Needed: 2,400 spacers a year for the linear axes of a small robot.

A carriage plate has to run higher than its rail block allows. The block's top is 13 mm above the rail's seat, and the plate's underside is 27 mm above it. The block has a steel body 27 mm wide and 31 mm long, with four M3 threads on a 20 × 20 mm square. The screws come down through the plate and must reach those threads.

In one place a single block carries a screwdriving tool. A 35 N push acts 78 mm from the block's top face, along the rail. In another, a belt and a spring twist the plate on its single block with 3.8 N m, in the plate's own plane. Some carriages ride on two blocks, so spacers that work side by side must not tilt the plate. Clean, dry, indoor air.

The gap is 27 - 13 = 14 mm, and that height is the one size that matters. The spacer is a 26 × 26 × 14 mm block, so it stays inside the rail block's 27 × 31 mm body and clear of whatever runs alongside.

Four plain 3.4 mm holes on the 20 mm square let the M3 screws pass through and clamp plate, spacer and block together. No thread is needed in the spacer itself. The push makes 35 × 78 = 2.7 N m. Across 20 mm that is 137 N, or 68 N a screw, which an M3 holds easily. The 3.8 N m twist puts about 67 N sideways on each screw, and the clamped faces take that by friction.

I mill it from 6061-T6. Facing both sides gives parallel faces, but not equal heights from one spacer to the next: at the ordinary ±0.2 mm, two could differ by 0.4 mm and tilt the plate. So the height is held to 14 ±0.02 mm. Two side by side then differ by 0.04 mm at most, too little to tilt the plate noticeably. The corners have a 2 mm radius, and the metal stays bare.

The part in build123d (millimetres):

```python
"""Block riser. Its underside, z = 0, lies on the rail block's top, 13 mm above the rail's seat."""

from build123d import *

CLEAR = {3: 3.4, 4: 4.5, 5: 5.5, 6: 6.6, 8: 9.0}  # ISO 273 medium
PLATE_T = 10
CARRIAGE_W = 36
BLOCKS = {9: (10, 2, 20, 39.9, 16, 15, 3), 12: (13, 3, 27, 45.4, 20, 20, 3.5), 15: (28, 4.3, 34, 61.4, 26, 26, 5)}
RAIL_SEAT = PLATE_T - 1
RISER_S = 26
RISER_H = CARRIAGE_W - RAIL_SEAT - BLOCKS[12][0]
CUT = Mode.SUBTRACT
HIGH = (Align.CENTER, Align.CENTER, Align.MAX)
WAYS = {"+x": (1, 0, 0), "-x": (-1, 0, 0), "+y": (0, 1, 0), "-y": (0, -1, 0), "+z": (0, 0, 1), "-z": (0, 0, -1)}
ORIGIN = [(0, 0)]


def on(side, level, points=ORIGIN):
    """Places on the face that looks toward side; a point gives the other two coordinates."""
    k = "xyz".index(side[1])
    return [Plane((*p[:k], level, *p[k:]), z_dir=WAYS[side]).location for p in points]


def grid(along, across, at=(0, 0)):
    return [(at[0] + a * along / 2, at[1] + b * across / 2) for a in (-1, 1) for b in (-1, 1)]


def drill(places, d, depth):
    with Locations(*places):
        Cylinder(d / 2, depth, align=HIGH, mode=CUT)


def outline(corners, plane=Plane.XY):
    """A closed sketch; a third number rounds its corner."""
    turn = sum(a[0] * b[1] - a[1] * b[0] for a, b in zip(corners, [*corners[1:], corners[0]]))
    with BuildSketch() as shape:
        Polygon(*[c[:2] for c in corners[::1 if turn > 0 else -1]], align=None)
        for c in corners:
            if len(c) > 2 and c[2]:
                fillet(shape.vertices().sort_by_distance((*c[:2], 0))[0], c[2])
    return plane * shape.sketch


def panel(x, y, r=0, plane=Plane.XY):
    (x0, x1), (y0, y1) = [s if isinstance(s, tuple) else (-s, s) for s in (x, y)]
    return outline([(x0, y0, r), (x1, y0, r), (x1, y1, r), (x0, y1, r)], plane)


def block_holes(size):
    return grid(*BLOCKS[size][4:6])


with BuildPart() as part:
    extrude(panel(RISER_S / 2, RISER_S / 2, 2), RISER_H)
    drill(on("+z", RISER_H, block_holes(12)), CLEAR[3], RISER_H)

result = part.part
```
